- Fixed contact of a breaker's test circuit. It takes 19 mA at 230 V from the coil spring that presses the moving contact, so the circuit is live only when the breaker is on.
- Datum: axis of that spring, on the case seat above it; x to the rear, y up.
- The spring is 4.8 mm across and pushes up with 15 N. It needs 10.5 mm of length; seat and contact arm are 10.9 mm apart.
- A bronze leaf, 4 mm wide, comes from the front when the button is pressed. At rest its rear face is at x -6.95 and its upper end at y 15.6. The open gap must be 2.5 mm.
- A case rib can back the contact at x -4.0, from y 11.6 to 16.6.
- Used twice a year for decades, so it must not tarnish open.
- Yearly need: 200,000.

The spring already presses upward with 15 N, so it can both hold the contact and feed it; no weld, screw or wire is needed. That makes the piece a plain angle: a foot between spring and seat, and an upright that meets the leaf.

The strip is 0.4 mm thick, which is just the length that the spring can spare. It is 4 mm wide, like the leaf. The foot runs to 2.3 mm behind the spring's axis, and the bend, with 1.2 mm inside radius, ends before the spring's front edge, so the coil sits on flat metal.

The upright's front face is at x -4.45, 2.5 mm behind the leaf, and it rises slightly past the leaf's end. The rib behind it takes the push. Phosphor bronze stays springy and straight, and 230 V breaks through the thin tarnish that forms between tests. A progressive die cuts and bends it in one pass.

The model, in build123d:

```python
"""Test contact. The neutral's contact spring clamps its foot and feeds it from the moving contact, so the test circuit is dead when the breaker is off.

Drawn where it stands in the breaker: the brief's datum, the spring's axis on the case seat, is at x -41.2, y 56.4 here.
"""

import math
from build123d import *

ARM_TOP = 45.5
SPRING_X = -41.2
SPRINGS = {"Contact spring": (0.7, 4.8, 8, 14.5, 10.5), "Plunger spring": (0.2, 2.6, 8, 11.6, 7.6), "Return spring": (0.25, 2.6, 9, 9, 7.4),
           "Button spring": (0.35, 2.6, 13, 13, 9.7), "Test spring": (0.35, 2.6, 7, 7.3, 6), "Latch spring": (0.45, 3.4, 10, 13.6, 11)}
LEAF_X = -48.3
LEAF_Y = (51, 72)
LEAF_T = 0.15
LEAF_W = 4
TEST_GAP, TEST_T, TEST_BEND = 2.5, 0.4, 1.2
TEST_X = LEAF_X + LEAF_T + TEST_GAP
FITTED = {name: sizes[-1] for name, sizes in SPRINGS.items()}
CONTACT_SEAT = ARM_TOP + FITTED["Contact spring"]


def line(corners, close=False):
    """Straight lines through the corners; a third number rounds its corner."""
    points = [c if isinstance(c, Vector) else Vector(*c[:2]) for c in corners]
    radii = [c[2] if isinstance(c, tuple) and len(c) > 2 else 0 for c in corners]
    return rounded(points, radii, close)


def rounded(points, radii, close=False):
    stops = []
    for before, here, after, radius in zip([points[-1], *points], points, [*points[1:], points[0]], radii):
        back, on = (before - here).normalized(), (after - here).normalized()
        half = math.radians(back.get_angle(on)) / 2
        reach = radius and radius / math.tan(half)
        crown = radius and here + (back + on).normalized() * (radius / math.sin(half) - radius)
        stops.append((here + back * reach, crown, here + on * reach))
    edges = []
    for (start, crown, end), following in zip(stops, stops[1:] + stops[:close]):
        if crown:
            edges.append(Edge.make_three_point_arc(start, crown, end))
        edges.append(Edge.make_line(end, following[0]))
    return Wire(edges)


def strip(path, thickness, width, radius=None):
    """Strip that is bent along the path of its middle, with this inside radius."""
    bend = (radius or thickness) + thickness / 2
    middle = line([path[0], *[(*corner, bend) for corner in path[1:-1]], path[-1]])
    section = Plane(middle @ 0, (0, 0, 1), middle % 0) * Face.make_rect(width, thickness)
    return Solid.sweep(section, middle)


TEST_PATH = [(TEST_X + TEST_T / 2, LEAF_Y[1] + 0.3), *[(x, CONTACT_SEAT + TEST_T / 2) for x in (TEST_X + TEST_T / 2, SPRING_X + 2.3)]]

with BuildPart() as contact:
    add(strip(TEST_PATH, TEST_T, LEAF_W, TEST_BEND))

result = contact.part
```
